Inside a robot joint, a cable 6.6 mm thick runs through a steel tube and twists by up to a full turn each way. Its silicone-covered wires must not rub on the steel. Design the lining.

The tube has a 15 mm bore and is 123.4 mm long. A moulded guide with a 14 mm bore closes its front end, flush with the tube's end face, and there must be no step there to catch a wire. The cable is threaded with its contacts on, so keep the way as wide as you can. The lining is fixed in the tube and stays there for life. Quantity: 1,600 a year.

A length of nylon tube does this. PA6 is smooth and tough, and extruded tube only has to be cut, with no mould to pay for. With so thin a wall it isn't a stock size, though: it has to be extruded to order, about 200 m a year, and the extruder's die and setting-up come on top of the price per metre.

The outside is 14.8 mm, so it slides into the 15 mm bore with 0.1 mm all round for adhesive. The wall is 0.4 mm. That brings the bore to 14.0 mm, the same as the guide's, so contacts and wires pass the joint without a step. A thicker wall would make a step there and narrow the way for threading.

It is 123.4 mm long, as long as the steel tube, so no bare metal is left at either end.

The model, in CadQuery:

```python
"""Large liner. The tube's front end, where the guide sits, is at z = -15.5, and its rear end at z = 107.9."""

import cadquery as cq

SEAM_GAP = 1.5
SPLINE_Z = 1
FLEX_FLANGE = 3
BALL_W = 7
WAVE_T = 1.5
CODE_H = 4.5
CODE_CLEAR = 1
CODE_GAP = 0.5
READER_H = 7
TAIL_W = 4
TAIL_LIP = 0.8
TAIL_FLOAT = 0.6
LINER_WALL, LINER_PLAY, TUBE_COLLAR = 0.4, 0.2, 2

# z runs from the housing's mouth to its cap
band = 10
spline_w = 8.5
main_w = 17  # crossed roller bearing
tube = 19
stack, winding = 18, 5
brake_l = 14

socket_l = band + 2
tube_bore = tube - 4
flange_z = -SEAM_GAP - socket_l
main_z = SPLINE_Z + spline_w
flex_z = main_z + main_w
plate_z = flex_z + FLEX_FLANGE
stack_z = plate_z + 13
wall_z = stack_z + stack + winding + 1.5
rear_ball_z = wall_z - 1
brake_z = rear_ball_z + BALL_W + WAVE_T + 1
back_z = brake_z + brake_l
motor_code_z = back_z + CODE_CLEAR
reader_z = motor_code_z + CODE_H + CODE_GAP
roof_z = reader_z + READER_H
tail_ball_z = roof_z + TAIL_LIP + TAIL_FLOAT
tail_z = tail_ball_z + TAIL_W

outside = tube_bore - LINER_PLAY
front_z = flange_z - TUBE_COLLAR

result = (
    cq.Workplane("XY", origin=(0, 0, front_z))
    .circle(outside / 2)
    .circle(outside / 2 - LINER_WALL)
    .extrude(tail_z - front_z)
)
```
